This part joins a folding music desk to its tilt bolt and sets the desk's lean. The datum is the axis of the M5 carriage bolt and the mid-plane of the meshing teeth. The desk's flat steel spine, 13 mm wide at its foot, has its back in a plane through the bolt's axis, starts 15 mm above it, and takes two 3 mm rivets at 20 and 29 mm, on a line 0.5 mm beyond the mid-plane. The opposing cheek has a 9.5 mm radius and 36 V teeth, 0.7 mm high, from 4.5 to 9 mm radius. An arm behind it reaches 1 mm above the bolt, and the desk must lean back 60° over it. The bolt's neck is 5 mm square and its head needs a seat within 7 mm of the mid-plane. The load is 3 N m about the bolt and 2.2 N m sideways. 30,000 a year, indoors.

The 3 N m goes through the teeth, so they must mesh all round and belong to the same solid as the spine's seat. A zinc die casting gives both, with the teeth along the pull.

The toothed cheek is 5 mm thick and rises into a 5 mm web behind the spine. The web starts 10.5 mm above the bolt, 1 mm clear of the other cheek, and ends at 34 mm, above the upper rivet. It spans the spine's 13 mm foot almost fully. Its lower back edge is cut from 5 to 2.5 mm, which makes room for the arm when the desk leans back.

A 5.5 mm square hole holds the bolt's neck, so the nut can be tightened with one hand. Two 3.2 mm holes take the rivets. I estimate 55 MPa in the neck under the sideways load, to be confirmed by test. The finish is nickel.

The model, in CadQuery:

```python
"""Bracket. The web widens from the cheek to the spine's tail, and is cut back behind to pass the other cheek's arm."""

import math
import cadquery as cq


def tand(angle): return math.tan(math.radians(angle))


DRAFT = 2
STRIP_T = 1.5
WAVE_GAP = 0.7
HEAD_ROOM = 3.3                             # two rivets pass each other as the desk shuts
STEP = WAVE_GAP + 4 * STRIP_T + HEAD_ROOM   # the spine's foot stands this far in front of the rest of it
SPINE_T = 2
TAIL_W = 13
TAIL_Y = -28
CHEEK_R = 9.5
CHEEK_T = 5
CHEEK_GAP = 0.5
CHEEK_OUT, CHEEK_ROUND = CHEEK_GAP + CHEEK_T, CHEEK_R - 0.1
TILT_Y, TILT_Z = -43, 8                     # the bolt's place in the desk
TEETH, TOOTH_H, TEETH_IN, TEETH_OUT = 36, 0.7, 4.5, 9
BOLT_SQUARE = 5.5
BOLT_CORNER = 0.5
TAIL_EYE = 3.2
TAIL_RIVETS = (-14, -23)
WEB_FACE, WEB_T = TILT_Z - STEP + SPINE_T, 5  # the bracket's web lies behind the spine
WEB_BACK, WEB_LOW, WEB_TAIL, WEB_HIGH = WEB_FACE + WEB_T, CHEEK_R + 1, TAIL_Y - TILT_Y, TAIL_RIVETS[0] + 5 - TILT_Y
CHEEK = [(-CHEEK_R, -CHEEK_R, CHEEK_ROUND), (CHEEK_R, -CHEEK_R, CHEEK_ROUND)]
BRACKET_EDGE = [(-CHEEK_R, 4, CHEEK_ROUND), *CHEEK, (CHEEK_R, 7, 12), (WEB_BACK - 1, WEB_TAIL + 3, 0), (WEB_FACE + 1, WEB_TAIL, 0)]


def rounded(corners):
    """A sketch from a list of (x, y, corner radius)."""
    points = [c[:2] for c in corners]
    shape = cq.Sketch().polygon([*points, points[0]])
    for x, y, r in corners:
        if r:
            shape = shape.reset().vertices(cq.selectors.NearestToPointSelector((x, y, 0))).fillet(r)
    return shape.reset()


def teeth():
    """A ring of V teeth that point down, without flats; they grow in width and height with the radius."""
    sections = []
    for r in (TEETH_IN, TEETH_OUT):
        w, h = r * tand(180 / TEETH), TOOTH_H / 2 * r / TEETH_OUT
        points = [(0, -h), (w, h), (w, CHEEK_GAP), (-w, CHEEK_GAP), (-w, h)]
        sections.append(cq.Wire.makePolygon([cq.Vector(r, y, z) for y, z in points], close=True))
    tooth = cq.Solid.makeLoft(sections, True)
    ring = [tooth.rotate(cq.Vector(0, 0, 0), cq.Vector(0, 0, 1), i * 360 / TEETH) for i in range(TEETH)]
    return cq.Workplane("XY").newObject(ring).combine()


parting = cq.Workplane("XY", origin=(0, 0, -CHEEK_GAP))

part = parting.placeSketch(
    rounded([(WEB_FACE - 1, WEB_LOW, 0), (WEB_FACE + WEB_T / 2, WEB_LOW, 0), (WEB_BACK, WEB_TAIL + 1, 3),
             (WEB_BACK, WEB_HIGH + 1, 0), (WEB_FACE - 1, WEB_HIGH + 1, 0)])
).extrude(TAIL_W, both=True, taper=DRAFT / 2)

right = CHEEK_GAP + TAIL_W / 2
web = (
    rounded([(WEB_LOW, -CHEEK_OUT, 0), (WEB_HIGH - 0.2, -CHEEK_OUT, 3), (WEB_HIGH, -CHEEK_GAP, 0),
             (WEB_HIGH - 0.2, right, 3), (WEB_TAIL + 1, right, 3), (WEB_LOW, CHEEK_GAP, 0)])
    .push([(y - TILT_Y, CHEEK_GAP) for y in TAIL_RIVETS])
    .circle(TAIL_EYE / 2, mode="s")
    .reset()
)
part = part.intersect(cq.Workplane("YZ", origin=(WEB_FACE, 0, 0)).placeSketch(web).extrude(WEB_T))

part = part.union(parting.placeSketch(rounded(BRACKET_EDGE)).extrude(-CHEEK_T, taper=DRAFT))
part = part.union(teeth().rotate((0, 0, 0), (1, 0, 0), 180).rotate((0, 0, 0), (0, 0, 1), 180 / TEETH))

bolt = cq.Sketch().rect(BOLT_SQUARE, BOLT_SQUARE).vertices().fillet(BOLT_CORNER).reset()
part = part.cut(parting.placeSketch(bolt).extrude(-CHEEK_T, taper=-DRAFT))

result = part
```
